- Carries a 2.6 kg engine on four rubber mounts above a drone's deck. Datum: a point straight below the middle of the crankcase; y runs along the crank, to the rear.
- Mounts: M6 screws at x ±60, y ±68 mm, on 20 mm rubber buffers.
- Crankcase: M5 threads at x ±24, y ±8 mm. Its feet stand on this part, 44 mm below the crank's axis.
- Generator: a drum of 53 mm radius on the crank's axis, turning between y -43 and -75 mm. It reaches lower than the crankcase feet.
- Throttle servo's bracket: four M3 screws from above at x 5 and 13, y 51 and 63 mm.
- Load: 3 g in a hard landing, plus engine vibration. With its heavy generator, the engine has its centre of mass at about y -20 mm.
- 60 a year.

The generator hangs 9 mm below the crankcase's feet, so a plain rectangle would foul it. I cut a recess into the front edge, more than 80 mm wide, with its inner edge at y -34. The drum passes through with at least 9 mm to spare.

What remains is a flat plate of 144 x 160 mm, laser-cut from 5 mm 6061, with two front arms and a solid rear. The sides are cut in between the mounts, and a 30 x 40 mm window between the feet saves another 16 g.

At 3 g each front mount carries about 25 N, since the engine's weight lies forward. The front arm is narrowest, about 17 mm, some 44 mm from its mount. The stress there is 1100 / 71 = 15 MPa, so strength is ample and the thickness serves stiffness. The four M3 holes for the servo bracket are tapped straight into the plate.

The part in FreeCAD (millimetres):

```python
"""Engine cradle."""

import math
import FreeCAD as App
import Part
from FreeCAD import Vector

CLEAR = {2: 2.4, 2.5: 2.9, 3: 3.4, 4: 4.5, 5: 5.5, 6: 6.6}


def mirrored(x, y, at=(0, 0)):
    return [(at[0] + sx * x, at[1] + sy * y) for sx, sy in ((1, 1), (-1, 1), (-1, -1), (1, -1))]


FOOT_BOLTS = (24, 8)
GASKET_T = 0.5
BLOCK_HALF = 28.5
SPACER_T = 11
REED_T = 2
CARB_L = 30
CARB_LIFT = GASKET_T + SPACER_T + REED_T
CARB_Y = BLOCK_HALF + CARB_LIFT
THROTTLE_Y = CARB_Y + CARB_L / 2
BRACKET_HOLES = mirrored(4, 6, (9, 0))
MOUNTS = mirrored(60, 68)
CRADLE_T = 5
CRADLE_SIZE = (144, 160)


def holes(d, at):
    return [Part.makeCylinder(d / 2, CRADLE_T, Vector(x, y, 0)) for x, y in at]


def moved(points, at):
    return [(x + at[0], y + at[1]) for x, y in points]


def rounded_plate(points, r):
    """Plate of the cradle's thickness, with every corner of its outline rounded."""
    corners = [Vector(x, y, 0) for x, y in points]
    arcs = []
    for i, p in enumerate(corners):
        u = (corners[i - 1] - p).normalize()
        v = (corners[(i + 1) % len(corners)] - p).normalize()
        half_angle = u.getAngle(v) / 2
        setback = r / math.tan(half_angle)
        middle = p + (u + v).normalize() * (r / math.sin(half_angle) - r)
        arcs.append((p + u * setback, middle, p + v * setback))
    edges = []
    for i, (start, middle, end) in enumerate(arcs):
        edges.append(Part.Arc(start, middle, end).toShape())
        edges.append(Part.LineSegment(end, arcs[(i + 1) % len(arcs)][0]).toShape())
    return Part.Face(Part.Wire(edges)).extrude(Vector(0, 0, CRADLE_T))


CRADLE_BOLTS = mirrored(*FOOT_BOLTS)


def make_engine_cradle():
    x, y = CRADLE_SIZE[0] / 2, CRADLE_SIZE[1] / 2
    half = [(40, -34), (46, -y), (x, -y), (x, -56), (52, -24), (36, -14), (36, 24), (x, 56), (x, y), (44, y), (30, 72)]
    cradle = rounded_plate(half + [(-a, b) for a, b in half[::-1]], 8)
    cuts = [rounded_plate(mirrored(30 / 2, 40 / 2), 6)]
    cuts += holes(CLEAR[6], MOUNTS)
    cuts += holes(CLEAR[5], CRADLE_BOLTS)
    cuts += holes(3, moved(BRACKET_HOLES, (0, THROTTLE_Y)))
    return cradle.cut(cuts)


result = make_engine_cradle()
Part.show(result)
```
